A camping tool's knife swings on a 5.52 mm barrel between two 10 mm washers set 2.2 mm apart, and folds along the outside of the handle. From the pivot, x along the handle and y to its open side, the shut knife must rest on a flange whose inner face is at y 7 and stay short of a spacer at x 77.9. Near the pivot the flange is flat only from 0.7 mm outside the inner washer to 0.5 mm inside the outer one; beyond that, bends of 1.5 mm inside radius curve in toward the pivot. A sprung dimple at (7.4, 0), 1.3 mm across its top and 0.35 mm high, has to hold it shut. Open, it points the other way. It stops against a sheet end at x -1.9, y 7 to 8, and a sprung leaf 1 mm thick rises 1 mm behind its tang, with its end at x 3.7 to 3.9, y -3.9 to -5. The lock must stand 80 N on the knife's back at the tip. One thumb opens it, in the wet. Yearly need: 50,000.

I blank it from 420 stainless, which stands the wet and takes 55 HRC for an edge. The blank is 2.2 mm thick, to fill the space between the washers, and reaches 74.5 mm, which leaves over 3 mm to the spacer.

The lock decides the tang. At the tip, 80 N becomes 80 x 74.5 / 5 = 1,190 N on the leaf. The tang's end is ground to a 12.5 degree ramp, so the leaf wedges home and takes up the pivot's play. The bore is honed to 5.56 mm for the same reason.

A flat kick near the pivot rests on the flange and keeps the cutting edge more than 1 mm clear of it. It is relieved for both bends. Left square, its outer edge would run 0.09 mm into the outer bend and stop the knife nearly a degree early, so that edge is ground back 0.3 mm over the last 0.6 mm of the thickness. A pit 2 mm wide and 0.5 mm deep takes the dimple. A long slot gives the thumb its hold.

The flanks are ground at 6 degrees a side, and the edge is honed at 20 degrees a side after blackening.

The part in CadQuery (millimetres):

```python
"""Knife."""

from math import asin, cos, degrees, radians, sin, tan
import cadquery as cq

SHEET = 1
BEND_R = 1.5
TOOL_T, SHIM_T, TIP_ROOM = 2, 0.2, 2.5
BLADE_T = 2.2
WASHER_T = 0.8
INSIDE = 4 * (TOOL_T + SHIM_T) + TIP_ROOM
Z_IN = INSIDE / 2
Z_WALL = Z_IN + SHEET
Z_BLADE = Z_WALL + SHEET + WASHER_T
WEB, RIM = -7.5, 8  # outer faces of the web and of the plate's flange
WALL_Y = WEB + SHEET + BEND_R
PIVOT_BORE = 7 / 32 * 25.4
FIT = 0.04
LEAF_ROOT = 33
LEAF_END = [(3.7, -3.9), (3.93, WALL_Y)]  # it meets the tang near the rim, and is square to the line to the root
LEAF_L, LOCK_DEPTH = LEAF_ROOT - LEAF_END[1][0], 1  # how far the leaf stands behind the open blade
DIMPLE = (7.4, 0)
PIT = (2, 0.5)
LEAF_LOCKED = degrees(asin((Z_BLADE + LOCK_DEPTH - Z_WALL) / LEAF_L))
LEAF_BACK = LEAF_L * (1 - cos(radians(LEAF_LOCKED))) + SHEET * sin(radians(LEAF_LOCKED))  # its upper edge draws back so far as it rises
FINGER = -1.9
RAMP, PLUNGE, BLADE_SHUT = 12.5, 10.4, 1  # shut, a blade rests on its kick a degree short of the handle's line
KICK = [(x, RIM - SHEET + x * tan(radians(BLADE_SHUT)), radius) for x, radius in ((7.8, 0.6), (5.5, 3))]  # lies flat on the plate's flange
RAMP_TOP = LEAF_BACK + (BLADE_T - LOCK_DEPTH) * tan(radians(RAMP)) + FIT  # beyond the flat leaf's end; the leaf takes up the pivot's play
LOCK_SKEW = (LEAF_END[1][0] - LEAF_END[0][0]) / (LEAF_END[0][1] - LEAF_END[1][1])
LOCK_FACE = [(-LEAF_END[0][0] - RAMP_TOP - (y + LEAF_END[0][1]) * LOCK_SKEW, y) for y in (6.5, 5.2, 3.2)]  # wheel's start, outer corner, inner corner
LOCK_RAMP = (LOCK_FACE[::2], BLADE_T, RAMP - 90)
KICK_RELIEF = ([(10, KICK[0][1]), (0, KICK[0][1])], 0.9, -60)  # it clears the flange's bend next to the frame
KICK_OUTER_RELIEF = (KICK_RELIEF[0], BLADE_T - 0.6, 60)  # it clears the flange's outer bend
BLADE_TANG = [(9.2, 4.7, 1.5), *KICK, (-2.7, 6.45, 5), *[(x - 0.03, y) for x, y in LOCK_FACE[1:]], (-5.2, 1.8, 3), (-5.3, -3.1, 1.5), (-3, -5.9, 4),
              (-FINGER, -5.9, 0.5), (-FINGER, -RIM, 0.2)]
THUMB_SLOT = [(8.6, -0.6, 0.9), (12.4, -5.4, 2), (27.9, -5.5, 1), (25.4, -2.3, 3)]
KNIFE_EDGE = [(74.5, 2.6), (52, 6.9, 150), (PLUNGE, 5)]
KNIFE = [*BLADE_TANG, (30.5, -8.4, 20), (70.5, -2.2, 6), *KNIFE_EDGE]
KNIFE_FLANKS, KNIFE_HONE = ([([(79, 1.74), *KNIFE_EDGE[1:]], (BLADE_T + side * land) / 2, side * angle) for side in (1, -1)] for land, angle in ((0.5, 6), (0, 20)))


def round_corner(previous, corner, following):
    """The start, crown and end of a corner's arc, or just the point if it is sharp."""
    point, radius = cq.Vector(*corner[:2]), (*corner, 0)[2]
    if not radius:
        return [point]
    before = (cq.Vector(*previous[:2]) - point).normalized()
    after = (cq.Vector(*following[:2]) - point).normalized()
    half = before.getAngle(after) / 2
    reach, crown = radius / tan(half), radius / sin(half) - radius
    return [point + before * reach, point + (before + after).normalized() * crown, point + after * reach]


def trace(runs):
    """Lines and arcs from the end of the first run through all the others."""
    start = runs[0][-1]
    line = cq.Workplane("XY").moveTo(start.x, start.y)
    for run in runs[1:]:
        line = line.lineTo(run[0].x, run[0].y)
        if len(run) == 3:
            line = line.threePointArc(run[1], run[2])
    return line


def outline(corners):
    """The closed wire through a list of corners."""
    runs = [round_corner(corners[k - 1], corner, corners[(k + 1) % len(corners)]) for k, corner in enumerate(corners)]
    return trace([runs[-1], *runs]).close()


def edge_path(edge):
    middle = [round_corner(*edge[k - 1:k + 2]) for k in range(1, len(edge) - 1)]
    return trace([[cq.Vector(*edge[0][:2])], *middle, [cq.Vector(*edge[-1][:2])]]).wire()


def bevel(edge, z, angle):
    """What a wheel takes off: the metal lies left of the edge and rises from z at the angle (falls, if negative)."""
    rise = 2.2 if angle > 0 else -2.2
    width = min(rise / tan(radians(angle)), 15)
    wedge = [(0, z), (width, z + width * tan(radians(angle))), (width, z + 2 * rise), (-0.1, z + 2 * rise), (-0.1, z)]
    start = cq.Vector(*edge[0][:2])
    along = (cq.Vector(*edge[1][:2]) - start).normalized()
    plane = cq.Plane(origin=start, xDir=cq.Vector(0, 0, 1).cross(along), normal=along)
    return cq.Workplane(plane).polyline(wedge).close().sweep(edge_path(edge), transition="transformed")


def blade(shape):
    """A blade with its detent pit and lock ramp; z = 0 lies toward the frame."""
    return (
        outline(shape).extrude(BLADE_T)
        .cut(outline(THUMB_SLOT).extrude(BLADE_T))
        .cut(cq.Workplane("XY").circle(PIVOT_BORE / 2).extrude(BLADE_T))
        .cut(cq.Workplane("XY").moveTo(*DIMPLE).circle(PIT[0] / 2).extrude(PIT[1]))
        .cut(bevel(*LOCK_RAMP))
        .cut(bevel(*KICK_RELIEF))
        .cut(bevel(*KICK_OUTER_RELIEF))
    )


knife = blade(KNIFE)
for grind in KNIFE_FLANKS + KNIFE_HONE:
    knife = knife.cut(bevel(*grind))

result = knife
```
